Customers change a quadcopter's battery by hand between flights. This holder hangs under the hub. Datum: craft centre, floor z = 0, nose −y.

- Pack: 31 x 54 x 15.5 mm, 46 g, edges rounded 2.5 mm, leads at its rear end. In place it spans y = −29 to 25 and z = 18.3 to 33.8; a foam pad on the hub presses it lightly from above.
- The pack goes in and out at the rear, without tools.
- Hub: flat underside at z = 35.8, with pilots for 1.7 mm screws at (−21, 11), (−21, −11) and (21, −11). A rigid stop on it faces the pack at x = 21.9, y = 20.5 to 27.5, from z = 35.8 down to 26.8.
- Holds the pack through flips and hard landings.
- Stays at least 10 mm above the floor.

Quantity: 60,000 a year.

Changing the pack by hand calls for a holder with its own spring, so I mould it in ABS as an open tray with a catch in one side wall. Walls and floor are 1.2 mm, with 0.3 mm of play each side of the pack.

The catch is a leaf 2.2 mm thick and 13 mm high, free for about 30 mm up to its barb. The barb reaches 3.8 mm into the bay, because one of 3 mm could meet only the pack's rounded corner. At the stop the leaf has moved 3.9 mm. The strain is then 1.5 × 2.2 × 3.9/30² = 1.4%, which ABS takes repeatedly, and the stop prevents more.

The mouth flares by 1.5 mm to lead the pack in, and a 20 mm notch in the front wall lets a finger push it out. Three lugs take the screws; the catch occupies the fourth corner. Four windows lighten the floor. One slide in the mould opens the slit under the leaf.

The model, in build123d:

```python
"""Battery cradle. An open tray for the battery, with a flared mouth and a springy catch in one side."""

import math
from build123d import *

WALL = 1.2
DRAFT, SLIGHT_DRAFT, SHUT_OFF = 1, 0.6, 3.5  # the last on edges beside which a mould's halves shut on each other
SCREW_HOLE = 1.9
ROOT_FILLET = 0.4
CORNER_R = WALL / 2  # where two walls meet
FOAM_DRAFT, RING_DRAFT = 2, 4  # neither shapes this part
ARM_Z, ARM_W = 39, 4
SOCKET_Z0 = ARM_Z - ARM_W / 2 - WALL
CRADLE_SCREW_AT = (21, 11)
PACK = (31, 54, 15.5)
PACK_Y = -2
PACK_PLAY = 0.3
PACK_HEADROOM = 2
PACK_Z = SOCKET_Z0 - PACK_HEADROOM - PACK[2]
PACK_REAR, BAY_HALF = PACK_Y + PACK[1] / 2, PACK[0] / 2 + PACK_PLAY
MOUTH_Y, MOUTH_L, MOUTH_FLARE, FINGER_W = 28, 5, 1.5, 20
CATCH_ROOT, CATCH_ANCHOR, CATCH_T, CATCH_H, CATCH_LIP, CATCH_SLIT = -5, 10, 2.2, 13, 2, 1.2
CATCH_BARB = 3.8
CATCH_RAMP = 10
CATCH_Z = PACK_Z + CATCH_LIP + CATCH_SLIT
UP = (0, 0, 1)
SLOPE, FOAM_SLOPE, RING_SLOPE, SHUT_SLOPE = (math.tan(math.radians(a)) for a in (DRAFT, FOAM_DRAFT, RING_DRAFT, SHUT_OFF))


def level(z):
    return Plane.XY.offset(z)


def corners(x, y):
    return [(x, y), (-x, y), (-x, -y), (x, -y)]


def brick(x0, x1, y0, y1, root, tip, draft=0):
    """A block that tapers from height root toward height tip."""
    less = abs(tip - root) * math.tan(math.radians(draft))
    ends = [Wire.make_polygon([(x0 + s, y0 + s, z), (x1 - s, y0 + s, z), (x1 - s, y1 - s, z), (x0 + s, y1 - s, z)]) for s, z in ((0, root), (less, tip))]
    return Solid.make_loft(ends, ruled=True) if draft else Solid.make_box(x1 - x0, y1 - y0, abs(tip - root), Plane((x0, y0, min(root, tip))))


def rounded(block, radius, *open_ends):
    """A block with its edges rounded, but for those round the faces that look the given ways."""
    sharp = [e for end in open_ends for e in block.faces().sort_by(Axis((0, 0, 0), end))[-1].edges()]
    return block.fillet(radius, [e for e in block.edges() if e not in sharp])


def inside_corners(solid):
    """The edges at which two faces meet in a notch."""
    first, found = {}, ShapeList()
    for face in solid.faces():
        for edge in face.edges():
            normal = face.normal_at(edge @ 0.5)
            if normal.cross(first.setdefault(edge, normal)).dot(edge % 0.5) < -0.4:
                found.append(edge)
    return found


CRADLE_SCREWS = corners(*CRADLE_SCREW_AT)[1:]  # the catch takes the fourth corner


def cradle_mouth(wall):
    """Floor and far wall from the catch onward, flaring at the end: the room in them, or with a wall their outside."""
    sections, end = [], MOUTH_Y + MOUTH_L
    for y, flare in ((PACK_REAR - 1, 0), (MOUTH_Y, 0), (end + MOUTH_L, 2 * MOUTH_FLARE)):
        far, low = -BAY_HALF - wall - flare, PACK_Z - wall - flare
        outline = Wire.make_polygon([(BAY_HALF, y, low), (far, y, low), (far - (SOCKET_Z0 - PACK_Z + wall) * SLOPE, y, SOCKET_Z0), (BAY_HALF, y, SOCKET_Z0)])
        sections.append(outline.fillet_2d(CORNER_R + wall, outline.vertices().group_by(Axis.Z)[0].sort_by(Axis.X)[:1]))
    mouth_end = brick(-2 * BAY_HALF, BAY_HALF - CATCH_BARB - MOUTH_FLARE, 0, end, PACK_Z - WALL - MOUTH_FLARE, SOCKET_Z0 + 1, -SHUT_OFF)
    flared = Solid.make_loft(sections, ruled=True)
    return flared & mouth_end if wall else flared


def round_catch():
    """The room that frees the catch from the near wall."""
    return brick(0, 3 * BAY_HALF, CATCH_ROOT, 2 * PACK[1], PACK_Z + CATCH_LIP, SOCKET_Z0 + 1, -SHUT_OFF)


def catch():
    """The near wall's free end: a leaf, a slightly hooked barb, and a ramp that leads the pack in and takes the finger."""
    half, nose, tip, thick = BAY_HALF, PACK_REAR + PACK_PLAY, BAY_HALF - CATCH_BARB, 1.9
    outline = [(half, CATCH_ROOT - 2), (half + CATCH_T, CATCH_ROOT - 2), (half + CATCH_T, nose + 2), (tip + thick + 0.6, nose + 2),
               (half + MOUTH_FLARE + thick - 0.4, nose + CATCH_RAMP - 0.8), (half + MOUTH_FLARE, nose + CATCH_RAMP), (tip, nose + 1), (tip, nose - 0.2), (half, nose + 0.1)]
    with BuildPart() as leaf:
        with BuildSketch(level(CATCH_Z)) as plan:
            Polygon(*outline, align=None)
            fillet([plan.vertices().sort_by_distance((*outline[k], 0))[0] for k in (3, 8)], ROOT_FILLET)
        extrude(amount=CATCH_H)
        draft(leaf.faces().filter_by(Plane.XY, reverse=True), level(CATCH_Z), SLIGHT_DRAFT)
    return leaf.part


def finger_notch():
    """In the front wall: a finger pushes the pack out through it."""
    front = PACK_REAR - PACK[1] - PACK_PLAY
    notch = brick(-FINGER_W / 2, FINGER_W / 2, front - 3, front + 1, PACK_Z + 2 * CATCH_LIP, SOCKET_Z0 + 1, -SHUT_OFF)
    return rounded(notch, WALL, UP, (0, 1, 0), (0, -1, 0))


half, front, rear, under = BAY_HALF, PACK_REAR - PACK[1] - PACK_PLAY, PACK_REAR - 1, PACK_Z - WALL
leaf = catch()
with BuildPart() as cradle:
    add(rounded(brick(-half - WALL, half + WALL, front - WALL, rear, under, SOCKET_Z0, -DRAFT), CORNER_R + WALL, UP, (0, 1, 0)))
    add(rounded(brick(0, half + CATCH_T, CATCH_ROOT - CATCH_ANCHOR, CATCH_ROOT + 1, under, SOCKET_Z0, -DRAFT), CORNER_R + WALL, UP, (0, 1, 0), (0, -1, 0)))
    add(cradle_mouth(WALL))
    with BuildSketch(level(SOCKET_Z0)):
        for x, y in CRADLE_SCREWS:
            with Locations((x / 2, y)):
                SlotCenterToCenter(abs(x), 6)
        with Locations(*CRADLE_SCREWS):
            Circle(SCREW_HOLE / 2, mode=Mode.SUBTRACT)
    extrude(amount=-WALL)
    fillet(inside_corners(cradle.part).filter_by_position(Axis.Z, SOCKET_Z0 - WALL - 0.1, SOCKET_Z0), CORNER_R)
    add([rounded(brick(-half, half, front, rear + 1, PACK_Z, SOCKET_Z0 + 1, -DRAFT), CORNER_R, UP, (0, 1, 0)), cradle_mouth(0), round_catch()], mode=Mode.SUBTRACT)
    add(leaf)
    # windows in the floor
    with BuildSketch(level(under)):
        with Locations((0, PACK_Y - 1)):
            with GridLocations(14, 24, 2, 2):
                RectangleRounded(11.5, 21, 2)
    extrude(amount=WALL, mode=Mode.SUBTRACT)
    add(finger_notch(), mode=Mode.SUBTRACT)

result = cradle.part
```
